- Purpose: presses on the smooth back of a pool robot's track belt, to wrap it round the drive pulley.
- It turns on a fixed stainless pin 13.9 across. Datum is the face of the pin's head, which is 18 across; a washer 30 across closes the pin at 21.9 mm.
- The belt is 16 wide and runs from 2.2 to 18.2 mm from the datum. It is a T10 belt bent both ways, which wants at least 60 mm here.
- Toothed wheels elsewhere keep the belt in line.
- Belt speed 12 m/min, about 56 rpm; load about 220 N at the drive's peak.
- Runs under chlorinated water, without grease.
- 2,000 a year.

A 60 mm plain roller is the smallest the belt allows, so that is its diameter. The rim is 20 wide, 2 mm more than the belt on each side, and needs no flanges because other wheels guide the belt.

Acetal runs on stainless steel in water without grease, so the roller is its own bearing and no bush or ball race can rust. The load of 220 N on a bore of 14 by 21.5 is 0.7 MPa, at only 0.04 m/s.

It is turned from rod. The bore is reamed in the same chucking as the rim, so the two run true.

A boss 22 across stands 1.5 mm beyond the rim on the washer's side. Only this small ring rubs on the washer, at a low radius. Overall length is 21.5, which leaves 0.4 mm of end play on the pin.

The part in build123d (millimetres):

```python
"""Idler."""

from build123d import *

BELT_W = 16
IDLER_D = 60
PIN_JOURNAL = 14
PIN_L = 21.9


def outline(points, inset=0):
    """A sketch through the points, drawn in by inset; a point's third value rounds that corner."""
    area = sum(a[0] * b[1] - b[0] * a[1] for a, b in zip(points, points[1:] + points[:1]))
    with BuildSketch() as sketch:
        Polygon(*[point[:2] for point in (points if area > 0 else points[::-1])], align=None)
        for x, y, r in (point for point in points if len(point) > 2):
            fillet(sketch.vertices().sort_by_distance((x, y, 0))[0], r)
        if inset:
            offset(amount=-inset, kind=Kind.INTERSECTION)
    return sketch.sketch


def turned(section):
    """A section of (radius, z) revolved about z."""
    with BuildPart() as part:
        revolve(Plane.XZ * outline(section), Axis.Z)
    return part.part


IDLER_SHAPE = [(IDLER_D / 2, 0), (IDLER_D / 2, BELT_W + 3), (IDLER_D / 2 - 1, BELT_W + 4), (11, BELT_W + 4), (11, PIN_L - 0.9), (10.5, PIN_L - 0.4)]
shape = IDLER_SHAPE
bore = PIN_JOURNAL

result = turned([(bore / 2, shape[0][1]), *shape, (bore / 2, shape[-1][1])])
```
